On a robot's turntable a small pinion drives a large toothed ring, and this part keeps fingers and loose cable out of the teeth. Pinion and ring stand on a flat plate, the datum. The pinion is 50 mm across its tips and occupies heights from 4 to 23 mm. The ring is 324 mm across its tips, and its axis is 183 mm from the pinion's. A turning plate passes overhead at 30 mm, and a screw head under it sweeps past at 26.7 mm. The ring can turn at 57° a second, either way. Nothing loads the part but a touch. We build 500 robots a year with one each.

Teeth draw things in from both sides here, since the ring turns either way. So the guard is a collar round the pinion, cut open only where the ring enters. It keeps 2.5 mm from the tips of both gears, too little for a finger. Its inner radius is therefore 27.5 mm, and the opening follows a 164.5 mm radius about the ring's axis.

At 24 mm high it covers the pinion's top by 1 mm and passes 2.7 mm under the sweeping screw head. The wall is 4 mm. A touch of 10 N on a free end of the collar bends it by about 1 mm, short of the teeth, but a hard push of 50 N there would bring it against the pinion.

Two ears, 3 mm thick, take M4 screws on the side away from the ring.

I print it from PA12 powder. At 500 a year a mould would hardly pay for so small a piece, and nylon that did touch a tooth would not harm it.

The part in build123d (millimetres):

```python
"""Turntable guard. A collar round the pinion, open toward the ring"""

import math
from build123d import *

LEAD_IN = 0.5
HOOD_AIR = 2.5
RING_MODULE = 2
RING_TEETH = 160
TURN_PINION_TEETH = 23
TURN_ANGLE = 44
TURN_GUARD_H, TURN_GUARD_EARS = 24, (38, 50)  # radius and angle
EAR_T = 3
CLEAR = {3: 3.4, 4: 4.5, 5: 5.5, 6: 6.6, 8: 9}  # ISO 273
PITCH = {3: 0.5, 4: 0.7, 5: 0.8, 6: 1, 8: 1.25, 12: 1.75}
TAP_DRILL = {3: 2.5, 4: 3.3, 5: 4.2, 6: 5, 8: 6.8, 12: 10.2}
ON_FLOOR = (Align.CENTER, Align.CENTER, Align.MIN)
HANGING = (Align.CENTER, Align.CENTER, Align.MAX)
SIDES = (1, -1)  # an ear on each side of the x axis, which points away from the ring


def polar(radius, angle, centre=(0, 0)):
    return centre[0] + radius * math.cos(math.radians(angle)), centre[1] + radius * math.sin(math.radians(angle))


def holes(kind, size, depth, places, on=None):
    """Holes as (plane on the mouth, kind, size, depth): "drill", "ream", "blind ream" and "bore" by diameter, "tap", "fine tap", "blind tap" and "sunk" by thread.
    They start on the top of a plate as thick as they are deep, or on the plane given."""
    on = on or Plane.XY.offset(depth)
    return [(Plane(on.from_local_coords(place), x_dir=on.x_dir, z_dir=on.z_dir), kind, size, depth) for place in places]


def cut_holes(wanted):
    """Cuts such holes in the part that is being built. Threads stand at their major diameter."""
    for plane, kind, size, depth in wanted:
        radius = (CLEAR[size] if kind == "sunk" else size) / 2
        with Locations(plane):
            Cylinder(radius, depth, align=HANGING, mode=Mode.SUBTRACT)
            if kind == "sunk":  # ISO 10642
                Cone(radius, 1.12 * size, 1.12 * size - radius, align=HANGING, mode=Mode.SUBTRACT)
            if kind in ("ream", "blind ream", "bore"):
                Cone(radius, radius + LEAD_IN, LEAD_IN, align=HANGING, mode=Mode.SUBTRACT)
            if kind == "blind ream":  # the drill's point
                with Locations((0, 0, -depth)):
                    Cone(0, radius, 0.3 * size, align=HANGING, mode=Mode.SUBTRACT)
            if kind in ("ream", "bore"):
                with Locations((0, 0, -depth)):
                    Cone(radius + LEAD_IN, radius, LEAD_IN, align=ON_FLOOR, mode=Mode.SUBTRACT)
            if kind == "blind tap":
                Cylinder(TAP_DRILL[size] / 2, depth + 3 * PITCH[size], align=HANGING, mode=Mode.SUBTRACT)


def belt(*discs):
    """The outline that a belt takes anticlockwise round discs (x, y, radius): a negative radius is a hollow corner, 0 a sharp one."""
    ways = [math.degrees(math.atan2(b[1] - a[1], b[0] - a[0]) + math.asin((a[2] - b[2]) / math.dist(a[:2], b[:2]))) - 90
            for a, b in zip(discs, discs[1:] + discs[:1])]
    with BuildSketch() as outline:
        with BuildLine():
            for k, (a, b) in enumerate(zip(discs, discs[1:] + discs[:1])):
                if a[2]:
                    turn = (ways[k] - ways[k - 1]) % math.copysign(360, a[2])
                    ThreePointArc(*[polar(a[2], ways[k - 1] + turn * share, a) for share in (0, 0.5, 1)])
                Line(polar(a[2], ways[k], a), polar(b[2], ways[k], b))
        make_face()
    return outline.sketch


TURN_AT = polar(RING_MODULE * (RING_TEETH + TURN_PINION_TEETH) / 2, TURN_ANGLE)


def tip_radius(module, teeth):
    return module * (teeth / 2 + 1)


room = tip_radius(RING_MODULE, TURN_PINION_TEETH) + HOOD_AIR
ears = [polar(TURN_GUARD_EARS[0], s * TURN_GUARD_EARS[1]) for s in SIDES]
with BuildPart() as collar:
    Cylinder(room + 4, TURN_GUARD_H, align=ON_FLOOR)
    with BuildSketch():
        for ear in ears:
            add(belt((0, 0, 14), (*ear, 6)))
    extrude(amount=EAR_T)
    Hole(room)
    with Locations((-math.hypot(*TURN_AT), 0)):
        Cylinder(tip_radius(RING_MODULE, RING_TEETH) + HOOD_AIR, TURN_GUARD_H, align=ON_FLOOR, mode=Mode.SUBTRACT)
    cut_holes(holes("drill", CLEAR[4], EAR_T, ears))

result = collar.part
```
